Cover the back of a prosthetic hand, from the wrist to the knuckles. Datum: middle of the wrist face, X to the fingers, Y to the thumb, Z out of the palm; the palm's cover meets this one at Z 0.

Four finger drives with 12 mm motors lie along X near Y ±10 and ±30, their axes 7.5 to 10.5 mm behind Z 0, with knuckles at X 85 to 93. A circuit board fills X 13 to 63, Y ±23, down to Z -18; its two corners at the wrist are cut off, 8 mm along the hand and 7 mm across it. At the wrist, flats at Z -17.5 have M2 threads at (6.5, ±10). Two 2.2 mm tapping screws arrive from the palm at (68, ±20), through the hand's frame, whose back face lies at Z 0 there, and end at Z -7.5. An oval push button, 26 mm across the hand and 13 mm along it, comes through at X 18.

The hand may be 90 mm broad. It gets knocks, sweat and sunlight, and clinics open it for service. 400 a year.

Appearance and knocks decide this one. PC-ABS is tough, moulds cleanly and stands sweat. It is coloured right through and left unpainted, so it needs a grade stabilised against sunlight. The mould parts at the rim, and the sides lean 3° there so that the shell draws straight out.

The wall is 1.5 mm. A plain dome high enough for the outer drives would be bulky, so a round ridge of 7.6 mm radius follows each drive and three scallops sink between them. At the front a nose covers each knuckle, and the webs between end further back.

At the wrist two bosses stand on the flats and sink the screw heads. Near the knuckles two pillars of 4.6 mm, with 1.8 mm pilot holes, take the screws from the palm side. The back so shows only two small screw holes.

The button's window leaves 0.2 mm all round, with a shallow sunk border 1.3 mm wide for the finger to find.

CAD program (CadQuery, mm):

```python
"""Back shell."""

import math
import cadquery as cq

FINGERS = [(89, 30, 1), (93, 10, -1), (91, -10, -1), (85, -30, 2)]  # the knuckles of the index, middle, ring and little finger
MODULE = 0.6
TEETH = 20
WORM_PITCH_D = 7
WORM_Z = -(WORM_PITCH_D + MODULE * TEETH) / 2
M2_CLEAR = 2.2
M2_WELL = 4.4
M2_SEAT = 1.5
DRAFT = 1
HAND_ROWS = [(2, -24.5, 24.5, -24.5, 24.5, (2, 2), 0), (11, -34, 29, -25, 24, (2.3, 2.2), 0), (24, -40, 35, -26, 24, (2.5, 2.5), 0),
             (40, -40.5, 38.5, -26, 20, (2.5, 2.7), 0), (58, -40, 39.5, -24, 16, (3.4, 2.9), 0), (74, -39.5, 39.5, -21, 12.5, (3.9, 3.1), 0),
             (88, -39, 39, -17.5, 10, (4.5, 3.2), 0), (104, -38.5, 38.5, -12, 4, (4.5, 3.2), 0)]
SHELL_WALL = 1.5
RIDGE_R, RIDGE_END, WEB_BACK, ARCH_HEIGHT = 7.6, 9.5, 4, 6  # a ridge over each drive; the webs between end behind the knuckles
SCALLOP_WIDTH, SCALLOP_LENGTH, SCALLOP_FLOOR, SCALLOP_DEPTH = 18, 14, 8.5, 12
BUTTON_X = 18
BUTTON_SIZE = (26, 13)
BUTTON_BORDER = 1.5
LINE_DEPTH = 0.3
BACK_SCREWS = [(6.5, -10), (6.5, 10)]
PALM_SCREWS = [(68, -20), (68, 20)]
PILLAR_D = 4.6
PILOT_D = 1.8
PILOT_DEPTH = 17
COLLAR_FLAT = 17.5


def even(rows, count=20):
    """Rows at even steps, on curves that pass through the given ones and never overshoot them: a loft through uneven sections bulges."""
    flat = [(*r[:5], *r[5], r[6]) for r in rows]
    steps = [math.hypot(b[0] - a[0], max(abs(v - u) for u, v in zip(a[1:5], b[1:5]))) for a, b in zip(flat, flat[1:])]
    rates = [[(v - u) / h for u, v in zip(a, b)] for a, b, h in zip(flat, flat[1:], steps)]
    slopes = [rates[0], *([2 * p * q / (p + q) if p * q > 0 else 0 for p, q in zip(a, b)] for a, b in zip(rates, rates[1:])), rates[-1]]
    out = []
    for i in range(count):
        s, k = i * sum(steps) / (count - 1), 0
        while k < len(steps) - 1 and s > steps[k]:
            s, k = s - steps[k], k + 1
        t, h = s / steps[k], steps[k]
        r = [(1 + 2 * t) * (1 - t) ** 2 * a + t * (1 - t) ** 2 * h * p + t * t * (3 - 2 * t) * b + t * t * (t - 1) * h * q for a, b, p, q in zip(flat[k], flat[k + 1], slopes[k], slopes[k + 1])]
        out.append((*r[:5], (r[5], r[6]), r[7]))
    return out


def laid(rows, wall, past):
    """Even rows, or with a wall those of the room inside it, which runs past both ends."""
    if wall:
        slope = lambda k, i: (rows[min(k + 1, len(rows) - 1)][i] - rows[max(k - 1, 0)][i]) / (rows[min(k + 1, len(rows) - 1)][0] - rows[max(k - 1, 0)][0])
        inner = [(r[0], *(r[i] + wall * math.hypot(1, slope(k, i)) * (1 if i % 2 else -1) for i in range(1, 5)), *r[5:]) for k, r in enumerate(rows)]
        first, last = inner[0], inner[-1]
        rows = [(first[0] - past, *first[1:]), *inner[1:-1], (last[0] + past, *last[1:])]
    return even(rows)


def soft_max(a, b, blend):
    """The greater of two heights, with the crease between them rounded."""
    return max(a, b) + max(blend - abs(a - b), 0) ** 2 / (4 * blend)


def spaced(line, count):
    """Points at even steps along a polyline, without its last."""
    run = [0]
    for a, b in zip(line, line[1:]):
        run.append(run[-1] + (b - a).Length)
    points = []
    for k in range(count):
        s = run[-1] * k / count
        i = sum(r <= s for r in run) - 1
        points.append(line[i] + (line[i + 1] - line[i]) * ((s - run[i]) / (run[i + 1] - run[i])))
    return points


WEBS = [(min(a[0], b[0]) - WEB_BACK + 2, (a[1] + b[1]) / 2) for a, b in zip(FINGERS, FINGERS[1:])]


def back_height(row, y, wall):
    """The back of the hand: a dome, three scallops sunk into it, and a round ridge over each drive."""
    x, y0, y1, z0, _, (_, n), _ = row
    across = min(abs(2 * y - y0 - y1) / (y1 - y0), 1)
    flank = 20 * (1 - across) * (y1 - y0) / 2  # three degrees of draft at the rim
    high = -z0 * (1 - across ** n) ** (1 / n)
    for web_x, web_y in WEBS:
        out = math.hypot((y - web_y) / (SCALLOP_WIDTH / 2 + wall), min(x - web_x, 0) / (SCALLOP_LENGTH + wall))
        high = -soft_max(-high, wall - SCALLOP_FLOOR - SCALLOP_DEPTH * out ** 2, 2.5)
    for knuckle_x, knuckle_y, knuckle_z in FINGERS:
        r, off = RIDGE_R - wall, abs(y - knuckle_y)
        crown = math.sqrt(r * r - min(off, 0.98 * r) ** 2) - 5 * max(off - 0.98 * r, 0)
        high = soft_max(high, crown - knuckle_z - WORM_Z - max(knuckle_x - 30 - x, 0) ** 2 / 40, 1.5)
    return min(high, flank)


def back_body(wall=0.0):
    """The back half of the hand, or with a wall the room in it."""
    wires, skirt = [], 1 + wall
    for row in even(laid(HAND_ROWS, wall, 1), 52):
        x, y0, y1 = row[:3]
        stops = sorted([y0, y1, *(f[1] * (y1 - y0) / 78 if x < 20 else f[1] for f in FINGERS)])
        points = []
        for a, b, count in zip(stops, stops[1:], (7, 14, 14, 14, 7)):
            ys = [a + (b - a) * (1 - math.cos(k * math.pi / 80)) / 2 for k in range(81)]
            points += spaced([cq.Vector(x, y, -back_height(row, y, wall)) for y in ys], count)
        points = [cq.Vector(x, y0 - skirt / 20, skirt), *points[1:], cq.Vector(x, y1 + skirt / 20, skirt)]
        spline = cq.Edge.makeSpline(points, parameters=list(range(len(points))))
        wires.append(cq.Wire.assembleEdges([spline, cq.Edge.makeLine(points[-1], points[0])]))
    return cq.Workplane(obj=cq.Solid.makeLoft(wires))


TAPER = math.tan(math.radians(DRAFT))


def turned(steps, spots):
    """Solids of revolution through (diameter, depth) pairs, one down from each spot."""
    points = [(0, -steps[0][1]), *((d / 2, -z) for d, z in steps), (0, -steps[-1][1])]
    solid = cq.Workplane("XZ").polyline(points).close().revolve(360, (0, 0, 0), (0, 1, 0)).val()
    return cq.Workplane("XY").pushPoints(spots).eachpoint(lambda loc: solid.moved(loc))


def prism(points, start, end, radius, plane="XY"):
    """A polygon with rounded corners, drawn out between two heights over a plane."""
    outline = cq.Sketch().polygon([*points, points[0]]).vertices().fillet(radius)
    return cq.Workplane(plane).workplane(offset=start).placeSketch(outline).extrude(end - start)


def back_plan():
    """The back shell from above: a nose over each knuckle, and webs between them."""
    points = [(-5, -50)]
    for k, (x, y, _) in enumerate(FINGERS[::-1]):
        nose = [(x + RIDGE_END - 5, y - RIDGE_R + 0.3), (x + RIDGE_END, y - RIDGE_R + 2.5), (x + RIDGE_END, y + RIDGE_R - 2.5), (x + RIDGE_END - 5, y + RIDGE_R - 0.3)]
        points += [(WEBS[-k][0], y - RIDGE_R - 0.3), *nose[:2]] if k else [(x, -50), nose[1]]
        points += [*nose[2:], (WEBS[-k - 1][0], y + RIDGE_R + 0.3)] if k < len(WEBS) else [nose[2], (x, 50)]
    return prism([*points, (-5, 50)], -40, 0, 1)


def back_arches():
    """The rim rises over the two outer knuckles."""
    sides = [(f[0] - WEB_BACK, sorted((-f[1], -4 * f[1]))) for f in (FINGERS[0], FINGERS[-1])]
    return [prism([(x - 1.5, 5), (x + 1, -ARCH_HEIGHT), (x + 50, -ARCH_HEIGHT), (x + 50, 5)], *across, 3, "XZ") for x, across in sides]


def screw_bosses(spots, foot, seat):
    """Bosses that stand on the frame at foot, and the wells and holes in them."""
    bosses = turned([(M2_WELL + 2.2, foot), (M2_WELL + 2.2 + 2 * TAPER * (30 - foot), 30)], spots)
    wells = turned([(M2_CLEAR + 0.2, foot - 1), (M2_CLEAR + 0.3, seat), (M2_WELL, seat), (M2_WELL + 2 * TAPER * (30 - seat), 30)], spots)
    return bosses, wells


def button_prism(grow):
    width, length = BUTTON_SIZE[1] + 2 * grow, BUTTON_SIZE[0] + 2 * grow
    return cq.Workplane("XY", origin=(BUTTON_X, 0, -30)).rect(width, length).extrude(20).edges("|Z").fillet(width / 2 - 1)


pillars = turned([(PILLAR_D, 0), (PILLAR_D + 30 * TAPER, 30)], PALM_SCREWS)  # for the palm's long screws
pilots = turned([(PILOT_D, 0), (PILOT_D - PILOT_DEPTH * TAPER, PILOT_DEPTH)], PALM_SCREWS)
bosses, wells = screw_bosses(BACK_SCREWS, COLLAR_FLAT, COLLAR_FLAT + M2_SEAT)

part = back_body().cut(back_body(SHELL_WALL).cut(pillars).cut(bosses))
part = part.intersect(back_plan())
for arch in back_arches():
    part = part.cut(arch)
part = part.cut(wells).cut(pilots)
part = part.cut(button_prism(0.2))
part = part.cut(button_prism(BUTTON_BORDER).cut(back_body(LINE_DEPTH)))

result = part
```
